Top tray of a snake robot's head; two a year. x runs forward from the frame's front face, z up from the head body's top.

- Body: 62 mm wide, up to x 69, with 2.5 mm pilot holes at x 6 and 51.5, y ±26.
- Frame: two lips above the body, y 17 to 24 each side, reach forward to x 1.5 and up to z 5.6.
- Tyres: y 34 to 57 each side, up to z -1.9.
- Side plates: inner faces at y ±59, with screw holes at x 24 and 34, z 3.6.
- Circuit board: 38 x 48 mm, with holes at three corners of a 30 x 40 mm rectangle, none at the front right; its socket ends 11.5 mm above the board's underside, level with the lid's top at z 17.1.
- Lid: 44 x 86 x 2 mm, screws at x 18 and 52, y ±39.
- Attitude sensor: 26 x 14 mm, holes 20 mm apart.
- Antenna: 70 mm rod pointing backward, foot 9.5 mm, stud M6. Allow a 50 N knock at its tip.
- Behind x 12, within y ±37, only 5.6 mm of height is free.

Everything here hangs on heights, so I print it in PETG on its flat floor, in 0.1 mm layers.

The tray is 44 x 86 mm under the lid. Posts hold the board 5.6 mm above the body, which brings its socket level with the lid. The 2 mm floor runs on over almost the whole body. At the rear it passes under the neighbouring cover, and in front a sloping brow covers the camera.

Wings 7.1 mm thick reach out to y ±59, 1.9 mm above the tyres, and take the side plates' screws in their ends.

The antenna's foot stands 12 mm deep in a cup that is one piece with wing and tray wall, so a knock doesn't land on the stud alone. 50 N at the tip gives 50 × 70 = 3500 N mm, or 4 to 5 MPa in the cup's full section. The weak spot is just ahead of the cup, where only the wing's 16 x 7.1 mm runs on. There a knock up or down puts 50 × 75 = 3750 N mm on 16 × 7.1² / 6 = 134 mm³, which is 28 MPa if the tray wall takes no share. It acts mostly along the layers, where printed PETG bears about 45 MPa, so the wing holds 1.6 times over before local peaks. As the corner between cup and wing is sharp, I'll hang 5.1 kg from a rod in the first print's cup, 70 mm out from its floor, before the tray goes on the robot.

The model, in FreeCAD:

```python
"""Head deck, the head's top tray. The brief's zero, at the frame's front face and the body's top, lies at x -33, z 21.9 here."""

import FreeCAD as App
import Part
from FreeCAD import Vector

PILOT = {2.2: 1.9, 2.9: 2.5}  # for screws that form their thread in plastic
PITCH_REACH = 33
FRAME_FRONT = -PITCH_REACH
FRONT_LIP = 1.5
DECK_Z = 27.5
COVER_TOP = 39
WALL = 2
HEAD_W = 62
HEAD_H = 43.8
HEAD_NOSE = 36
HEAD_TOP = HEAD_H / 2
DECK_X, DECK_W, DECK_END, BROW_W = (-20, 24), 86, 7, 50
WING_X, WING_Y, WING_TOP = (-20, 6), 59, 29
DECK_SCREWS = [(x, y) for x in (-27, 18.5) for y in (26, -26)]
LID_SCREWS = [(x, y) for x in (-15, 19) for y in (39, -39)]
SIDE_SCREWS = [(-9, 25.5), (1, 25.5)]
HEAD_BOARD_AT = (2, -11)
HEAD_BOARD_HOLES = [(15, 20), (-15, 20), (-15, -20)]
IMU_AT = (-3, 28.5)
IMU_HOLES = 20
ANTENNA_AT = (WING_X[0], -51, 35.5)
ANTENNA_D = (9.5, 7)
ANTENNA_STUD = (6, 8)
COAX_X = -6
ANTENNA_CUP, CUP_FLOOR = (16, 12), 5  # width and depth of the cup round the antenna's foot
PANEL_PLAY = 0.4


def lying_hole(r):
    """A hole that is printed on its side, with a roof of 45 degrees."""
    # the roof leaves the circle at (0.6 r, 0.8 r)
    right, left = Vector(0, 0.6 * r, 0.8 * r), Vector(0, -0.6 * r, 0.8 * r)
    arc = Part.Arc(right, Vector(0, 0, -r), left).toShape()
    roof = Part.makePolygon([left, Vector(0, -0.35 * r, 1.05 * r), Vector(0, 0.35 * r, 1.05 * r), right])
    return Part.Face(Part.Wire([arc] + roof.Edges))


top, floor, middle = COVER_TOP - WALL, HEAD_TOP + WALL, sum(DECK_X) / 2
deck = Part.makeBox(DECK_X[1] - DECK_X[0], DECK_W, top - HEAD_TOP, Vector(DECK_X[0], -DECK_W / 2, HEAD_TOP))

# the sloping brow over the camera
profile = [(middle, HEAD_TOP), (HEAD_NOSE, HEAD_TOP), (HEAD_NOSE, floor), (DECK_X[1], top), (middle, top), (middle, HEAD_TOP)]
brow = Part.Face(Part.makePolygon([Vector(x, -BROW_W / 2, z) for x, z in profile])).extrude(Vector(0, BROW_W, 0))

# the floor closes the body from end to end
floor_start = FRAME_FRONT + FRONT_LIP + 0.5
floor_plate = Part.makeBox(HEAD_NOSE - floor_start, HEAD_W, WALL, Vector(floor_start, -HEAD_W / 2, HEAD_TOP))

# wings over the wheels carry the side plates
wings = Part.makeBox(WING_X[1] - WING_X[0], 2 * WING_Y, WING_TOP - HEAD_TOP, Vector(WING_X[0], -WING_Y, HEAD_TOP))
deck = deck.multiFuse([brow, floor_plate, wings]).removeSplitter()

pocket = Part.makeBox(
    DECK_X[1] - DECK_X[0] - 2 * WALL, DECK_W - 2 * DECK_END, top,
    Vector(DECK_X[0] + WALL, -DECK_W / 2 + DECK_END, floor),
)
deck = deck.cut(pocket)

# posts for the head board and the attitude sensor
posts = [(HEAD_BOARD_AT[0] + x, HEAD_BOARD_AT[1] + y) for x, y in HEAD_BOARD_HOLES] + [(IMU_AT[0] + s * IMU_HOLES / 2, IMU_AT[1]) for s in (1, -1)]
added = [Part.makeCylinder(2.75, DECK_Z - HEAD_TOP, Vector(x, y, HEAD_TOP)) for x, y in posts]
holes = [Part.makeCylinder(PILOT[2.2] / 2, DECK_Z - HEAD_TOP, Vector(x, y, HEAD_TOP)) for x, y in posts]

holes += [Part.makeCylinder(1.6, WALL, Vector(x, y, HEAD_TOP)) for x, y in DECK_SCREWS]
# way down for the leads
slot = Part.makeBox(22, 8, WALL, Vector(middle - 11, 17 - 4, HEAD_TOP))
holes.append(slot.makeFillet(2, [e for e in slot.Edges if e.BoundBox.ZLength > WALL / 2]))

holes += [Part.makeCylinder(PILOT[2.9] / 2, 9, Vector(x, y, top - 9)) for x, y in LID_SCREWS]
holes += [
    Part.makeCylinder(PILOT[2.9] / 2, 18, Vector(x, s * WING_Y - 9, z), Vector(0, 1, 0))
    for x, z in SIDE_SCREWS for s in (1, -1)
]

# the antenna's foot stands in a cup that is one with wing and wall, and takes a knock off its stud
seat, half = Vector(*ANTENNA_AT), ANTENNA_CUP[0] / 2
cup = Part.makeBox(
    CUP_FLOOR + ANTENNA_CUP[1], 2 * half, ANTENNA_AT[2] + half - HEAD_TOP,
    Vector(ANTENNA_AT[0] - ANTENNA_CUP[1], ANTENNA_AT[1] - half, HEAD_TOP),
)
cup_edges = [e for e in cup.Edges if e.BoundBox.XLength > ANTENNA_CUP[1] and e.CenterOfMass.z > top]
added.append(cup.makeFillet(ANTENNA_AT[2] + half - top, cup_edges))
foot = lying_hole((ANTENNA_D[0] + PANEL_PLAY) / 2).translated(seat)
holes.append(foot.extrude(Vector(-ANTENNA_CUP[1], 0, 0)))
stud = lying_hole((ANTENNA_STUD[0] + PANEL_PLAY) / 2).translated(seat)
holes.append(stud.extrude(Vector(CUP_FLOOR, 0, 0)))

# notch for its lead
holes.append(Part.makeBox(3, 2 * DECK_END, 3, Vector(COAX_X - 1.5, -DECK_W / 2 - DECK_END, top - 3)))

deck = deck.multiFuse(added).removeSplitter()
result = deck.cut(holes).removeSplitter()
Part.show(result)
```
